In an oil motor that drives a sprayer pump, 4,000 a year, one part must hold the shaft's lip seal (25.4 mm outside, 6.35 mm wide) against return oil at 10 bar from behind, and show any leak outside before it reaches the ball bearing in front. Measured backwards from that bearing, whose outer ring is 34.925 mm and inner ring 22 mm across, the motor body's bore is 34.925 mm to 7 mm, then narrows to 33.4 mm from 9 mm to a shoulder at 13.5 mm, and two 2.5 mm weep holes leave its underside at 5.5 mm. The part goes in from the front, past the weep holes and a retaining-ring groove whose rear edge is bevelled out to 35.9 mm, at any angle round the 15.875 mm shaft, and passes 2 kN of thrust from a 29.8 mm spacer behind it to the bearing's outer ring.

Every surface is round but three cross holes, so the cartridge is turned from free-cutting steel bar.

The lip seal sits in a pocket at the rear, and the oil pushes it against a shoulder. Oil that passes the lip leaves by three 2 mm cross holes, 60° apart, into a groove round the outside. The groove lies over the weep holes, so it meets them at any angle of the cartridge. A single 2.5 mm cross hole would drain the bore's floor only when it stands upright. When it lies level, oil would have to rise almost 8 mm in an 18 mm bore to leave, and would run over the front edge to the bearing first. The three holes have six mouths, so one is always within 30° of the bottom. They lie 5.3 mm from the front, inside the groove's width and clear of the seal's pocket. The 18 mm bore is widened to 21 mm from 4.2 mm behind the front to that pocket. So oil stands at most 1 mm deep behind a sill of 1.5 mm, at any angle.

An O-ring on either side closes this drain. Both cords are 1.5 mm and are squeezed by about 20%. The rear one seals in the narrower bore. It is 34 mm across when free, so it passes the ring groove and the weep holes without touching their edges. The front one, 35.5 mm across, leaves the ring groove over its bevel and stops short of the weep holes.

The thrust enters at the rear over a ring from 26 to 29.8 mm, about 167 mm², so the pressure is 2,000 / 167 = 12 MPa. This holds only if the lip seal stays below the rear face. Such seals commonly vary by ±0.38 mm, and in a pocket just as deep as the nominal 6.35 mm a wide one would stand out and take the thrust on its case. The pocket is therefore 6.75 mm deep, and takes a seal of 6.35 + 0.38 = 6.73 mm. At the front, a recess 28 mm wide and 1 mm deep keeps the cartridge off the bearing's turning inner ring.

The model, in OpenSCAD:

```openscad
// Seal cartridge.

$fn = 96;

BALL_D = 34.925;
CARTRIDGE_L = 13.5;
LIP_D = 25.4;
LIP_POCKET = 6.75;  // deeper than the widest lip seal, 6.73
STEP_D = 33.4;
CARTRIDGE_GROOVES = [[32.5, 1.2, 2], [31, 4.2, 2.6], [31, 10, 2]];  // O-ring, drain, O-ring
WEEP_Z = 5.5;  // the motor body's weep holes
SUMP_D = 21;
SILL_Z = 4.2;  // the sill in front of the sump keeps oil from the bearing
CROSS_D = 2;
CROSS_Z = 5.3;

module ring(outside, bore, height, z = 0) {
    rotate_extrude()
        translate([bore / 2, z])
            square([(outside - bore) / 2, height]);
}

// A round body from its half section in (radius, z).
module sleeve() {
    rotate_extrude()
        polygon([
            // outside, going up
            [BALL_D / 2 - 0.03, 0],
            [BALL_D / 2 - 0.03, WEEP_Z],
            [STEP_D / 2 - 0.04, WEEP_Z],
            [STEP_D / 2 - 0.04, CARTRIDGE_L - 0.4],
            [STEP_D / 2 - 0.4, CARTRIDGE_L],
            // bore, going down
            [LIP_D / 2 + 0.3, CARTRIDGE_L],
            [LIP_D / 2, CARTRIDGE_L - 0.8],
            [LIP_D / 2, CARTRIDGE_L - LIP_POCKET],
            [SUMP_D / 2, CARTRIDGE_L - LIP_POCKET],
            [SUMP_D / 2, SILL_Z],
            [9, SILL_Z],
            [9, 1],
            [14, 1],
            [14, 0]
        ]);
}

difference() {
    sleeve();
    for (g = CARTRIDGE_GROOVES)
        ring(BALL_D, g[0], g[2], g[1]);
    for (a = [0, 60, 120])  // one mouth is always near the bottom
        translate([0, 0, CROSS_Z])
            rotate([90, 0, a])
                cylinder(d = CROSS_D, h = BALL_D, center = true);
}
```
